Swinging housing of a driven tool holder's spindle. Datum: swivel axis y crosses spindle axis z; the nose points to −z.
- Fork arms: faces at y ±24; arch 49.5 from y.
- Dial at −y: 36 mm pilot, 1.8 deep; four M5 on radius 13.5, at 45°; 5 mm dowels at x ±12.5; coolant ports at z 12 (2.5 mm) and −9 (3 mm).
- Trunnion at +y: 39 mm journal, y 20 to 24, sealed against coolant.
- Mitre gears, 37.4 across, on +y and −z, reaching to 11.5 from the datum.
- Spindle bearings: 42 x 9 from z −30; 28 x 7 from z 21.
- Nose retainer: 47 mm wide in x, joint z −27.5, M3 at (±17.5, ±17.5). Tail cap: joint z 31.5, M4 at (±16.5, ±18), coolant port y −18.5.
- Fixed 2.5 mm stop pin, radius 27: ±105°.
- 700 N across the tool, 94 mm out; coolant 20 bar.
- 300 yearly.

The head must swing in a narrow slot, so its basic shape is a drum about the swivel axis, 82 mm across. It is 47.9 mm wide, which leaves 0.1 mm of play until the clamp pulls it against the dial's arm. I turn the blank from 42CrMo4, then mill, bore and drill it.

Flats at z −27.5 and 31.5 take the retainer and the cap. The spindle's bearing seats are ground in one holding, so they share an axis. Between them a 38.5 mm room takes one mitre gear; a 39 mm bore from the side takes the other and the trunnion's journal. An O-ring groove seals that journal.

The dial's two coolant ports join one 3 mm hole along the head at y −18.5. It passes 3 mm clear of the rear bearing's seat.

An arc groove 3 mm wide and 2 mm deep runs round the stop pin, and its ends limit the swing.

CAD program (CadQuery, mm):

```python
"""Head."""

from math import cos, degrees, radians, sin, tan
import cadquery as cq

SWING = 105
SLIP = 0.02
GAP = 0.2  # left open so that a screw or nut clamps
DRILL_POINT = 140
PITCH = {2.5: 0.45, 3: 0.5, 4: 0.7, 5: 0.8, 6: 1, 8: 1.25, 10: 1, 15: 1, 32: 1.5}
DOG_POINT = {4: (2.5, 2), 8: (5.5, 4)}  # ISO 4028
GLAND_DEPTH = 1.25
THIN_W = 1.5
THIN_DEPTH = 0.75
PORT_SEAT = 7
CHEEK = 24
DOWEL_D = 5
DOWEL_DEPTH = 9
WAY_D = 3
SELECTOR_R = 12
SUPPLY_R = 9
RISER_Y = -18.5
CLAMP_R = 13.5
CLAMP_TAP = 8.2
CLAMP_SCREWS = [(CLAMP_R * cos(radians(a)), CLAMP_R * sin(radians(a))) for a in range(45, 360, 90)]
JOURNAL_D, PILOT_D, PILOT_DEPTH = 39, 36, 2
DIAL_PINS = (-12.5, 12.5)  # they pass the dial's half of the clamp's hold to the head, and keep the scale true
INDEX_Z = 27
STOP_W = 3
STOP_DEPTH = 2
B71905 = (25, 42, 9)
B71902 = (15, 28, 7)
NOSE_BRG = -30
REAR_BRG = 21
DRUM_D, DRUM_PLAY, DRUM_CHAMFER, HEAD_FRONT, HEAD_REAR = 82, 0.1, (3, 1.7), -27.5, 31.5
GEAR_ROOM, GEAR_ROOM_Z, GEAR_CONE_END, SPINDLE_WAY, MITRE_FLOOR, HEAD_GLAND = 38.5, -16, -9.7, 24, 8.5, 21.5
RETAINER_W = 47
RETAINER_TAP = 6
RETAINER_SCREWS = [(x, y) for x in (-17.5, 17.5) for y in (-17.5, 17.5)]
CAP_SCREWS = [(x, y) for x in (-16.5, 16.5) for y in (-18, 18)]
CAP_TAP = 7.5


def turned(outline):
    points = [(d / 2, z) for d, z in outline]
    return cq.Workplane("XZ").polyline(points).close().revolve(360, (0, 0, 0), (0, 1, 0))


def solid(outline):
    return turned([(0, outline[0][1]), *outline, (0, outline[-1][1])])


def point_length(d):
    return d / 2 / tan(radians(DRILL_POINT / 2))


def core_depth(m, thread):
    return thread + 1.6 * PITCH[m]


def bore(body, places, along, d, depth):
    """Flat-bottomed holes in the body."""
    for p in places:
        plane = cq.Plane(origin=p, normal=along)
        body = body.cut(cq.Workplane(plane).circle(d / 2).extrude(depth))
    return body


def drill(body, places, along, d, depth):
    """Holes that end in the drill's point."""
    hole = turned([(0, 0), (d, 0), (d, depth), (0, depth + point_length(d))]).val()
    for p in places:
        plane = cq.Plane(origin=p, normal=along)
        body = body.cut(cq.Workplane(obj=hole.moved(plane.location)))
    return body


def tap(body, places, along, m, thread):
    body = drill(body, places, along, m - PITCH[m], core_depth(m, thread))
    return bore(body, places, along, m, thread)


def polar(r, angle):
    return r * cos(radians(angle)), r * sin(radians(angle))


DRUM = [(DRUM_D - 2 * DRUM_CHAMFER[0], -CHEEK), (DRUM_D, DRUM_CHAMFER[1] - CHEEK),
        (DRUM_D, CHEEK - DRUM_PLAY - DRUM_CHAMFER[1]), (DRUM_D - 2 * DRUM_CHAMFER[0], CHEEK - DRUM_PLAY)]
HEAD_BORE = [(B71905[1], HEAD_FRONT), (B71905[1], NOSE_BRG + B71905[2]), (GEAR_ROOM, NOSE_BRG + B71905[2]), (GEAR_ROOM, GEAR_ROOM_Z),
             (SPINDLE_WAY, GEAR_CONE_END), (SPINDLE_WAY, REAR_BRG), (B71902[1], REAR_BRG), (B71902[1], HEAD_REAR)]
STOP_ARC = SWING - degrees((STOP_W - DOG_POINT[4][0]) / 2 / INDEX_Z)

floor = PILOT_DEPTH - CHEEK
head = solid(DRUM).rotate((0, 0, 0), (1, 0, 0), -90)
head = head.cut(cq.Workplane("XY", origin=(0, 0, HEAD_FRONT)).rect(RETAINER_W + GAP, DRUM_D).extrude(-DRUM_D))
head = head.cut(cq.Workplane("XY", origin=(0, 0, HEAD_REAR)).rect(DRUM_D, DRUM_D).extrude(DRUM_D))
head = head.cut(solid(HEAD_BORE))
head = tap(head, [(x, y, HEAD_FRONT) for x, y in RETAINER_SCREWS], (0, 0, 1), 3, RETAINER_TAP)
head = tap(head, [(x, y, HEAD_REAR) for x, y in CAP_SCREWS], (0, 0, -1), 4, CAP_TAP)
# drive side
head = bore(head, [(0, MITRE_FLOOR, 0)], (0, 1, 0), JOURNAL_D, CHEEK)
head = bore(head, [(0, HEAD_GLAND, 0)], (0, 1, 0), JOURNAL_D + 2 * THIN_DEPTH, THIN_W)
# dial side
head = bore(head, [(0, -CHEEK, 0)], (0, 1, 0), PILOT_D, PILOT_DEPTH)
head = tap(head, [(x, floor, z) for x, z in CLAMP_SCREWS], (0, 1, 0), 5, CLAMP_TAP)
head = drill(head, [(x, floor, 0) for x in DIAL_PINS], (0, 1, 0), DOWEL_D + SLIP, DOWEL_DEPTH)
inner, outer = INDEX_Z - STOP_W / 2, INDEX_Z + STOP_W / 2
start, end = 90 - STOP_ARC, 90 + STOP_ARC
track = (
    cq.Workplane("XZ", origin=(0, -CHEEK, 0))
    .moveTo(*polar(outer, start))
    .threePointArc(polar(outer, 90), polar(outer, end))
    .tangentArcPoint(polar(inner, end), relative=False)
    .threePointArc(polar(inner, 90), polar(inner, start))
    .tangentArcPoint(polar(outer, start), relative=False)
    .close()
    .extrude(-STOP_DEPTH)
)
head = head.cut(track)
head = bore(head, [(0, floor, z) for z in (SELECTOR_R, -SUPPLY_R)], (0, 1, 0), PORT_SEAT, GLAND_DEPTH - GAP)
head = drill(head, [(0, floor, z) for z in (SELECTOR_R, -SUPPLY_R)], (0, 1, 0), WAY_D, RISER_Y + 1 - floor)
head = drill(head, [(0, RISER_Y, HEAD_REAR)], (0, 0, -1), WAY_D, HEAD_REAR + 1 + SUPPLY_R)
head = bore(head, [(0, RISER_Y, HEAD_REAR)], (0, 0, -1), PORT_SEAT, GLAND_DEPTH)

result = head
```
